This part closes a golf trolley's 2.7 kg lithium battery pack for good, and the user lifts the pack by it; 2,500 are needed a year. The case below has a rim of 251.6 × 79.6 mm outside with a 2.5 mm wall, and a sprung latch tab at each end, 135 to 137 mm from the middle and ending 4 mm under the rim, which the lifting fingers press inward. Cells fill the case from 120 mm left to 88 mm right of the middle, up to 5.5 mm under the rim, so an M8 charge socket and a charge gauge with a body of 13.6 × 27.6 mm that snaps into a 3 mm panel, each reaching at least 8 mm down, must find room beside them.

The gauge snaps into 3 mm, so the plate is 3 mm thick. It runs 12 mm past the case at each end. These lips cover the latch tabs, so fingers hooked under a lip rest on the tab and press it while they lift. Each lip carries about 13 N, which gives little more than 1 MPa at its root.

Charge socket and gauge both sit 106 mm right of the middle, over the space beside the cells: a round hole of 8.1 mm and a window of 13.8 × 27.8 mm.

Under the plate a rim 4 mm deep fits inside the case with 0.1 mm to spare on each side, and centres the top while it is welded on ultrasonically. The rim is a thin wall, not a solid step, so the plate above it does not sink. A flat plate on the case's flat edge would have nothing to start the melt, and the weld that the whole pack hangs from would be uneven and weak. So the plate's underside has a pointed ridge, 0.5 mm high and 0.6 mm wide at its foot, all round over the middle of the case's wall. It melts first and spreads over the edge, until the plate lies on it. The material is PC-ABS V0, flame-retardant for the cells and fit for welding to a case of the same plastic.

The model, in FreeCAD:

```python
"""Battery top. Its ends stand out as lips to lift the pack by; z = 0 is the case's rim."""

import math
import FreeCAD as App
import Part
from FreeCAD import Vector

Z = Vector(0, 0, 1)
TIGHT_IN_PLASTIC = 0.2
BATTERY_L = 250
BATTERY_W = 78
BATTERY_H = 74
BATTERY_WALL = 2.5
BATTERY_PLUG_X = 106


def tan(degrees):
    return math.tan(math.radians(degrees))


def rounded_rectangle(width, length, radius, z):
    x, y = width / 2 - radius, length / 2 - radius
    centres = [(x, y), (-x, y), (-x, -y), (x, -y)]
    arcs = [Part.makeCircle(radius, Vector(cx, cy, z), Z, 90 * i, 90 * (i + 1)) for i, (cx, cy) in enumerate(centres)]
    edges = []
    for arc, following in zip(arcs, arcs[1:] + arcs[:1]):
        start = arc.valueAt(arc.LastParameter)
        end = following.valueAt(following.FirstParameter)
        edges += [arc, Part.makeLine(start, end)]
    return Part.Wire(edges)


def slab(width, length, height, draft, radius):
    """A drafted block, rib or pocket that stands on z = 0; a negative height hangs it under."""
    ends = []
    for z in (0, height):
        less = abs(z) * tan(draft)
        ends.append(rounded_rectangle(width - 2 * less, length - 2 * less, radius - less, z))
    return Part.makeLoft(ends, True, True)


CASE_DRAFT = 0.6
CASE_GROWTH = 2 * BATTERY_H * tan(CASE_DRAFT)
JACK_AT, GAUGE_AT, GAUGE = (BATTERY_PLUG_X, -20), (BATTERY_PLUG_X, 14), (14, 28)
RIDGE_W, RIDGE_H = 0.6, 0.5  # starts the weld, and melts into the case's edge

length, width = BATTERY_L + CASE_GROWTH, BATTERY_W + CASE_GROWTH
top = slab(length + 24, width, 3, 3, 8)
# The ridge, over the middle of the case's wall; its inside is cut before the centring rim is added there
top = top.fuse(slab(length - BATTERY_WALL + RIDGE_W, width - BATTERY_WALL + RIDGE_W, -RIDGE_H, 30, 6.5 + RIDGE_W / 2))
top = top.cut(slab(length - BATTERY_WALL - RIDGE_W, width - BATTERY_WALL - RIDGE_W, -RIDGE_H, -30, 6.5 - RIDGE_W / 2))
top = top.fuse(slab(length - 2 * BATTERY_WALL - 0.2, width - 2 * BATTERY_WALL - 0.2, -4, 1.5, 5.2))
top = top.cut(slab(length - 2 * BATTERY_WALL - 3.8, width - 2 * BATTERY_WALL - 3.8, -4, -1.5, 3.4))
top = top.cut(Part.makeCylinder(8.1 / 2, 3, Vector(*JACK_AT, 0), Z))
gauge_w, gauge_l = (side - TIGHT_IN_PLASTIC for side in GAUGE)
top = top.cut(Part.makeBox(gauge_w, gauge_l, 3, Vector(GAUGE_AT[0] - gauge_w / 2, GAUGE_AT[1] - gauge_l / 2, 0)))

result = top.removeSplitter()
Part.show(result)
```
